A gear motor opens and closes two gripper jaws through a pair of racks on opposite sides of its shaft, and this is the gear between them. The shaft is 4 mm in diameter, with a flat 1.5 mm from the axis. The racks have module 0.5 and 20° teeth, with pitch lines 4.5 mm either side of the axis. Measured from the face that the jaw guides stand on, rack teeth reach from 0.8 to 6 mm, a fixed land below ends at 0.5 mm, and the jaw carriers pass over at 6.2 mm. The flat on the shaft begins at 0.8 mm, and the shaft ends at 5.8 mm. Motor torque is 0.45 N m, with peaks of 0.7 N m. The gear swings through less than half a turn, thousands of times a week, in light grease. One per gripper, 1,500 a year.

The racks fix module and pitch radius, so the gear has 9 / 0.5 = 18 teeth. That is just above the 17 at which a 20° tooth starts to be undercut, so standard teeth will do.

Between land and carriers there is 5.7 mm of room. I make the gear 5 mm wide and set it level with the lower edge of the rack teeth, which leaves 0.4 mm under the carriers.

At peak torque each rack takes 0.7 / 2 / 0.0045 = 78 N. Bending at the tooth root is 78 / (5 × 0.5 × 0.31) = 101 MPa. Strength would allow a softer metal, but the teeth mesh thousands of times a week, so wear calls for C45, turned, broached for the flat in the bore, hobbed and hardened.

The bore is 4.04 mm with a matching flat, which carries the torque, and adhesive fills the play. Between bore and tooth roots 1.85 mm of metal remains. The teeth are cut 0.04 mm thin, so that the gear cannot wedge between two racks.

The part in CadQuery (millimetres):

```python
"""Pinion. z = 0 is its lower face, 0.8 mm above the face that the jaw guides stand on."""

import math
import cadquery as cq


def polar(radius, *angles):
    return [(radius * math.cos(math.radians(a)), radius * math.sin(math.radians(a))) for a in angles]


PILOT_PLAY = 0.04
FLAT = 0.5
MODULE, PINION_TEETH, PINION_WIDTH, PINION_BORE, BACKLASH = 0.5, 18, 5, 4, 0.04
PITCH_RADIUS = MODULE * PINION_TEETH / 2


def flatted_bore(diameter, z0, z1):
    radius = (diameter + PILOT_PLAY) / 2
    x = radius - FLAT
    y = math.sqrt(radius**2 - x**2)
    return (
        cq.Workplane("XY", origin=(0, 0, z0))
        .moveTo(x, y)
        .threePointArc((-radius, 0), (x, -y))
        .close()
        .extrude(z1 - z0)
    )


base, root, tip = PITCH_RADIUS * math.cos(math.radians(20)), PITCH_RADIUS - 1.25 * MODULE, PITCH_RADIUS + MODULE


def involute(radius):
    angle = math.acos(min(base / radius, 1))
    return math.tan(angle) - angle


def flank(radius, side):
    return polar(radius, side * math.degrees((math.pi * MODULE / 2 - BACKLASH) / (2 * PITCH_RADIUS) + involute(PITCH_RADIUS) - involute(radius)))[0]


radii = [base + (tip - base) * k / 4 for k in range(5)]
tooth = (
    cq.Workplane("XY")
    .lineTo(*flank(base, -1))
    .spline([flank(r, -1) for r in radii[1:]], includeCurrent=True)
    .threePointArc((tip, 0), flank(tip, 1))
    .spline([flank(r, 1) for r in radii[-2::-1]], includeCurrent=True)
    .close()
    .extrude(PINION_WIDTH)
)

pinion = cq.Workplane("XY").circle(root).extrude(PINION_WIDTH)
for i in range(PINION_TEETH):
    pinion = pinion.union(tooth.rotate((0, 0, 0), (0, 0, 1), i * 360 / PINION_TEETH))
pinion = pinion.cut(flatted_bore(PINION_BORE, 0, PINION_WIDTH))

result = pinion
```
